A drone's front lift motors each sit at the end of a tube in a two-part pod. You have the upper half. Datum: the tube's axis; y runs toward the wing, z up, in mm.

The lower half meets you at z 0. Its half widths are 9 at y -27, 15.4 at -24, 22 at -18, 27 at -9, 28.5 at 0, 26.6 at 12, 22 at 22, 16 at 32, 12.4 at 44 and 11.4 at 54, where it ends. The nose point is at y -28.5.

The tube, 20 across, begins at y 29. The motor's base centre is at y 1, z -2, and its axis leans 9° away from the wing. The turning bell is 46 across and reaches 26 above the base; the propeller needs everything beyond 27 and, from 35 out from the motor's axis, where its blades dip, everything beyond 20.

The motor must shed its heat. Expect rain, sun, dust and vibration, but no load beyond the air's. 200 a year.

Only air presses on the cowl, so it is a 1 mm shell. Powder-printed PA12 gives the double-curved shape without a mould and stands the vibration; it is painted against sun and dirt.

The plan follows the lower half's rim, with 0.05 mm left on each side of the joint for adhesive, 0.1 mm in all. Over the motor the top is 19 mm above the tube's axis. About 5 mm of the bell then stands out at the middle, and the cowl stays under the propeller's plane. Where the blades dip, toward the wing, it is at most 11 mm above the motor's base, 9 mm clear of them.

The mouth is 49 mm across and is cut along the motor's leaning axis, not upright. That keeps an even 1.5 mm round the turning bell, and the gap also lets warm air out.

Toward the wing the section shrinks from a flat-topped shape to a round neck, which closes on the tube with a 20.2 mm bore. There it is bonded.

The part in FreeCAD (millimetres):

```python
"""Front cowl."""

import math

import FreeCAD as App
import Part
from FreeCAD import Vector

GLUE = 0.1  # bond line
SEAM = 0.2  # what the bore has over the tube's diameter
DRAFT = 2  # degrees, each way from a shell's widest line
TOE = 9
ARM_D = 20
PADDLE_AT = (1, -2)
COLLAR_Y = 29
POD_WALL, POD_MOUTH = 1, 49
POD_NECK = ((0, 28.5, -10.5, 19, 0, 4, 5), (12, 26.6, -11.5, 19, 0, 3.6, 5), (22, 22, -12.6, 18.5, 0, 3, 4), (32, 16, -12.6, 15, 0, 2.3, 2.6), (44, 12.4, -11.8, 12.2, 0, 2, 2), (54, 11.4, -11.4, 11.4, 0, 2, 2))
FRONT_POD = ((-28.5, 0, 0, 0, 0, 2.6, 3), (-27, 9, -4.5, 8, 0, 2.8, 3.4), (-24, 15.4, -7.5, 14, 0, 3.2, 4), (-18, 22, -9.5, 18, 0, 3.6, 5), (-9, 27, -10.5, 19, 0, 4, 5), *POD_NECK)


def sin(angle):
    return math.sin(math.radians(angle))


def cos(angle):
    return math.cos(math.radians(angle))


def steps(first, last, count):
    return [first + (last - first) * k / count for k in range(count + 1)]


def through(rows, at):
    """The row at a place, on smooth curves through the given rows that never overshoot them."""
    k = max([0] + [i for i in range(len(rows) - 1) if rows[i][0] <= at])
    h = rows[k + 1][0] - rows[k][0]
    t = (at - rows[k][0]) / h

    def slope(i, c):
        a, b = ((rows[j + 1][c] - rows[j][c]) / (rows[j + 1][0] - rows[j][0]) for j in (max(i - 1, 0), min(i, len(rows) - 2)))
        return 2 * a * b / (a + b) if a * b > 0 else 0

    return [(1 + 2 * t) * (1 - t) ** 2 * rows[k][c] + t * (1 - t) ** 2 * h * slope(k, c) + t * t * (3 - 2 * t) * rows[k + 1][c] + t * t * (t - 1) * h * slope(k + 1, c) for c in range(1, len(rows[0]))]


def station(rows, y, inset=0.0):
    """Half width, bottom, top, widest line and fullness of a round-nosed body at y, inset from its skin."""
    domed = [(math.sqrt(r[0] - rows[0][0]), *r[1:]) for r in rows]
    row = lambda at: through(domed, math.sqrt(max(at - rows[0][0], 0)))
    near = [(row(y + inset * sin(a)), inset * cos(a)) for a in (steps(-90, 90, 24) if inset else [0])]
    return (min(r[0] - d for r, d in near), max(r[1] + d for r, d in near), min(r[2] - d for r, d in near), *row(y)[3:])


def spline(points, start, end):
    """The cubic spline through points at parameters 0, 1, 2..., with the given derivatives at its ends."""
    n = len(points) - 1
    g, h = points[0] + start * (1 / 3), 0.0
    ahead = [(g, h)]
    for k in range(1, n):
        a = 1 / 4 if k == 1 else 1 / 6
        c = 1 / 4 if k == n - 1 else 1 / 6
        pivot = 1 - a - c - a * h
        g, h = (points[k] - g * a) * (1 / pivot), c / pivot
        ahead.append((g, h))
    poles = [points[n], points[n] - end * (1 / 3)]
    for g, h in reversed(ahead):
        poles.append(g - poles[-1] * h)
    poles.append(points[0])
    poles.reverse()
    curve = Part.BSplineCurve()
    curve.buildFromPolesMultsKnots(poles, [4] + [1] * (n - 1) + [4], [float(k) for k in range(n + 1)], False, 3)
    return curve.toShape()


def arch(y, half, high, mid, full):
    """Half a section: from the widest line over the top (or under the bottom) and back."""
    lean = min(math.tan(math.radians(DRAFT)) * abs(high) / half, 0.2)
    reach = lambda a: (abs(cos(a)) ** full + abs(sin(a)) ** full) ** (-1 / full)
    points = [Vector(half * reach(a) * cos(a) * (1 - lean * reach(a) * sin(a)), y, mid + high * reach(a) * sin(a)) for a in steps(0, 180, 12)]
    ways = [Vector(-lean * half, 0, way * high) * (math.pi / 12) for way in (1, -1)]
    return spline(points, *ways)


def section(rows, y, inset=0.0):
    half, bottom, top, mid, below, above = station(rows, y, inset)
    return Part.Wire([arch(y, half, top - mid, mid, above), arch(y, half, bottom - mid, mid, below)])


def body(rows, inset=0.0, last=None):
    """The solid through a table of sections, from its nose to last."""
    last = rows[-1][0] if last is None else last
    nose = rows[0][0] + inset
    places = [nose + (last - nose) * (0.35 * t * t * (3 - 2 * t) + 0.65 * t * t) for t in steps(math.sqrt(0.25 / (last - nose)), 1, max(round((last - nose) / 22), 26))]
    return Part.makeLoft([section(rows, y, inset) for y in places], True, False, False, 8)


def rod(d, start, end):
    start, end = Vector(*start), Vector(*end)
    return Part.makeCylinder(d / 2, (end - start).Length, start, end - start)


PADDLE = App.Placement(Vector(0, *PADDLE_AT), App.Rotation(Vector(1, 0, 0), TOE))  # the face that a lift motor stands on, from its arm's axis

half = body(FRONT_POD)
half = half.cut(body(FRONT_POD, POD_WALL, FRONT_POD[-1][0] - 4))
half = half.cut(rod(ARM_D + SEAM, (0, COLLAR_Y, 0), (0, 70, 0)))
half = half.common(Part.makeBox(100, 100, 50 - GLUE / 2, Vector(-50, -40, GLUE / 2)))
half = half.cut(rod(POD_MOUTH, (0, 0, -10), (0, 0, 30)).transformed(PADDLE.toMatrix()))

result = half.removeSplitter()
Part.show(result)
```
